A link rod makes two swinging arms move together. At each end its rod end needs a pivot that stands out from the arm. Design that pivot.

- The arm is an aluminium bar 20 mm thick, with an M10 thread right through it. The arm's face is the datum.
- The rod end has an 8 mm bore and is 12 mm wide. Its middle must run 22 mm from the arm's face.
- The rod end must turn freely and be kept on by an M6 lock nut, 7 mm high, on a 1.6 mm washer.
- The link pushes or pulls with up to 850 N, across the pivot's axis.
- It must be possible to tighten the pivot with a spanner. Dust is everywhere, and the load reverses with each bag.
- 40 a year.

The load acts 22 mm from the arm, so it bends the stud at its root with 850 × 0.022 = 18.7 N m. If the 7.8 mm thread relief took all of it, the stress would be about 400 MPa. Mild steel would yield. Quenched and tempered 42CrMo4 has a yield strength above 700 MPa. But the load reverses with each bag, and at the relief's sharp corners even this steel endures only some 250 MPa. So the stud must stay tight: from about 6.5 kN of preload the hexagon stays seated on the arm all round, and its face takes most of the bending off the relief.

It is turned from 17 mm hexagon bar. The hexagon stays 16 mm long: it serves as spacer, shoulder and spanner flats in one. An M10 end, 12 mm long, screws into the arm. It is set with medium threadlocker and tightened to 30 N m, which gives about 15 kN.

Beyond the hexagon is a journal of 7.96 mm, 12.2 mm long. The washer seats on its end and leaves the 12 mm eye 0.2 mm of play, so the nut can be tightened fully without clamping the eye. The M6 tip is 10 mm long, enough for washer and nut. Zinc plating protects it.

CAD program (CadQuery, mm):

```python
"""Eye stud."""

import cadquery as cq

EYE = {8: (12, 36, 13, 5), 10: (14, 43, 17, 5), 12: (16, 50, 19, 6), 16: (21, 64, 24, 8)}  # ISO 8139 rod eyes, by bore and thread: width, length, their nut's flats and height
RUNNING = 0.04
END_PLAY = 0.2
LINK_EYE, STUD_FLATS, STUD_HEX_L = 8, 17, {8: 16, 10: 16, 12: 21}  # the hexagon's length by the eye's bore
STUD_ROOT, STUD_TIP = (10, 12, 7.8, 2.5), {8: (6, 10, 4.6, 1.5), 10: (8, 13, 6.2, 2), 12: (8, 13, 6.2, 2)}  # thread, its length, relief's diameter and width; the tip by the eye's bore


def turned(points):
    """Half section of a round piece from (diameter, z) points."""
    return cq.Workplane("XZ").polyline([(d / 2, z) for d, z in points]).close()


def stud_end(seat, way, thread, length, relief_d, relief_w):
    """A threaded end with its relief, from the shoulder to the axis."""
    steps = [(relief_d, 0), (relief_d, relief_w), (thread, relief_w), (thread, length - 0.8), (thread - 1.6, length), (0, length)]
    return [(d, seat + way * z) for d, z in steps]


def stud_seat(eye):
    return STUD_HEX_L[eye] + EYE[eye][0] + END_PLAY


def make_eye_stud(eye):
    """Its hexagon bears on z = 0, and the eye runs on the journal above it."""
    journal = [(eye - RUNNING, z) for z in (STUD_HEX_L[eye] / 2, stud_seat(eye))]
    profile = stud_end(0, -1, *STUD_ROOT)[::-1] + journal + stud_end(stud_seat(eye), 1, *STUD_TIP[eye])
    stud = turned(profile).revolve(360, (0, 0), (0, 1))
    hexagon = (
        cq.Workplane("XY")
        .polygon(6, STUD_FLATS, circumscribed=True)
        .extrude(STUD_HEX_L[eye])
        .rotate((0, 0, 0), (0, 0, 1), 30)
    )
    return stud.union(hexagon)


result = make_eye_stud(LINK_EYE)
```
